This shaft swings six earthing arms in a 10 kV cell and carries their fault current, 16 kA for 1 s, to a copper braid; 300 are needed a year. Measured along it from the outer face of the left bush, it runs in two bushes of 25.25 mm bore whose outer faces are 478 mm apart and which must also hold it endways, and in an end bush of 20 mm bore from 624.5 to 636 mm, where a post closes the way; the arms, bored 25.2 mm, sit 28 mm to either side of 39, 239 and 439 mm, an interlock cam at 456 mm, and the braid, 25 mm wide, is held at 368 mm by an M8 screw that reaches in 13 mm. A crank on a removable hub from 580 to 616 mm puts in up to 110 N·m and a side load of 4.7 kN at 608 mm.

The bores ask for 25 mm bar. I check it at the crank, where the side load sits close to the end bush: about 89 N·m of bending gives 58 MPa, and 110 N·m of torque gives 36 MPa. Across the hole for the hub's pin the two add up to about 115 MPa. S355 carries that easily and welds well to the arms. The fault current is 33 A/mm² in the full bar and about 50 at the braid's thread, which steel can take for one second.

Grooves and journal are turned. The right end steps down to 19.95 mm over 12 mm for the end bush and stops 1 mm short of the post. Two circlip grooves, 478.4 mm apart between their inner sides, hold the shaft endways with a little play.

The braid needs a flat seat, so I mill one 28 mm long, 9.5 mm from the axis, with a blind M8 thread 15.5 mm deep. A 6 mm cross hole at 588 mm takes a spring pin for the hub, which can then go on after the shaft is in its frame.

The part in build123d (millimetres):

```python
"""Earthing shaft, along z from its left end, which lies 4.2 outside the left bush's outer face.

The journal at its right end runs in an end bearing, beside the crank.
"""

import math
from build123d import *

SIDES = (-1, 1)
STANDING = (Align.CENTER, Align.CENTER, Align.MIN)
HANGING = (Align.CENTER, Align.CENTER, Align.MAX)
RUNNING = 0.1
EDGE, CENTRE_HOLE = 0.5, 4  # on turned ends
COARSE_PITCH = {4: 0.7, 5: 0.8, 6: 1, 8: 1.25, 10: 1.5, 12: 1.75}
CIRCLIP = {20: (19, 2.6, 4), 25: (23.9, 3, 4.4)}  # DIN 471: groove, ring width, lug
CIRCLIP_SLOT = 1.3
WIDTH = 800
PANEL_T = 2
INSIDE_X = WIDTH / 2 - PANEL_T
SWITCH_X = -31
STEEL_T = 3
WEB_X = 232
SHAFT_D = 25
BUSH_FLANGE = (40, 4)
CLIP_X = WEB_X + STEEL_T + BUSH_FLANGE[1] + 0.2
SHAFT_START = SWITCH_X - CLIP_X - 4
SHAFT_GROOVES = [SWITCH_X + s * (CLIP_X + CIRCLIP_SLOT / 2) - CIRCLIP_SLOT / 2 - SHAFT_START for s in SIDES]  # from the left end
EARTH_HUB_L = 36
EARTH_HUB_PIN = 6
EARTH_HUB_PIN_X = 8
STRAP_X = 98
STRAP_FLAT = 9.5
STRAP_FLAT_L = 28
STRAP_THREAD = 15.5
AXLE_D = 20
DRIVE_X = 338
ROD_LEVER_T = 8
EARTH_HUB_X = DRIVE_X + ROD_LEVER_T - EARTH_HUB_L
BEARING_POST_D = 32
BEARING_POST_X = INSIDE_X - BEARING_POST_D
SHAFT_END, END_JOURNAL_D, END_JOURNAL_L = BEARING_POST_X - 1, AXLE_D - RUNNING / 2, 12


def sleeve(outer, bore, length, edge=0):
    with BuildPart() as tube:
        Cylinder(outer / 2, length, align=STANDING)
        if edge:
            chamfer(tube.edges().filter_by(GeomType.CIRCLE), edge)
        Cylinder(bore / 2, length, align=STANDING, mode=Mode.SUBTRACT)
    return tube.part


def tapped_hole(thread, deep):
    """A blind thread along z; the tap drill goes two pitches further and ends in its point."""
    pitch = COARSE_PITCH[thread]
    core = (thread - pitch) / 2
    with BuildPart() as hole:
        Cylinder(thread / 2, deep, align=STANDING)
        Cylinder(core, deep + 2 * pitch, align=STANDING)
        with Locations((0, 0, deep + 2 * pitch)):
            Cone(core, 0, core / math.tan(math.radians(118 / 2)), align=STANDING)
    return hole.part


def centre_hole(d):
    """60 degrees, for the tailstock, in an end face that looks up."""
    with BuildPart() as hole:
        Cone(0, d / 2, d / 2 / math.tan(math.radians(30)), align=HANGING)
    return hole.part


def grooved_shaft(end, groove=(CIRCLIP[SHAFT_D][0], CIRCLIP_SLOT)):
    """Bright bar along z, with a circlip's groove outside the left bush and that groove outside the right one."""
    with BuildPart() as shaft:
        Cylinder(SHAFT_D / 2, end - SHAFT_START, align=STANDING)
        chamfer(shaft.edges().filter_by(GeomType.CIRCLE), EDGE)
        for z, sizes in zip(SHAFT_GROOVES, ((CIRCLIP[SHAFT_D][0], CIRCLIP_SLOT), groove)):
            with Locations((0, 0, z)):
                add(sleeve(SHAFT_D + 2, *sizes), mode=Mode.SUBTRACT)
    return shaft.part


with BuildPart() as shaft:
    add(grooved_shaft(SHAFT_END - END_JOURNAL_L))
    Cylinder(END_JOURNAL_D / 2, SHAFT_END - SHAFT_START, align=STANDING)
    chamfer(shaft.edges().sort_by(Axis.Z)[-1], EDGE)
    with Locations((0, 0, SHAFT_END - SHAFT_START)):
        add(centre_hole(CENTRE_HOLE), mode=Mode.SUBTRACT)
    with Locations(Location((0, -STRAP_FLAT, STRAP_X - SHAFT_START), (90, 0, 0))):
        Box(SHAFT_D, STRAP_FLAT_L, SHAFT_D, align=STANDING, mode=Mode.SUBTRACT)
        add(tapped_hole(8, STRAP_THREAD), rotation=(180, 0, 0), mode=Mode.SUBTRACT)
    with Locations(Location((0, 0, EARTH_HUB_X + EARTH_HUB_PIN_X - SHAFT_START), (90, 0, 0))):
        Hole(EARTH_HUB_PIN / 2)

result = shaft.part
```
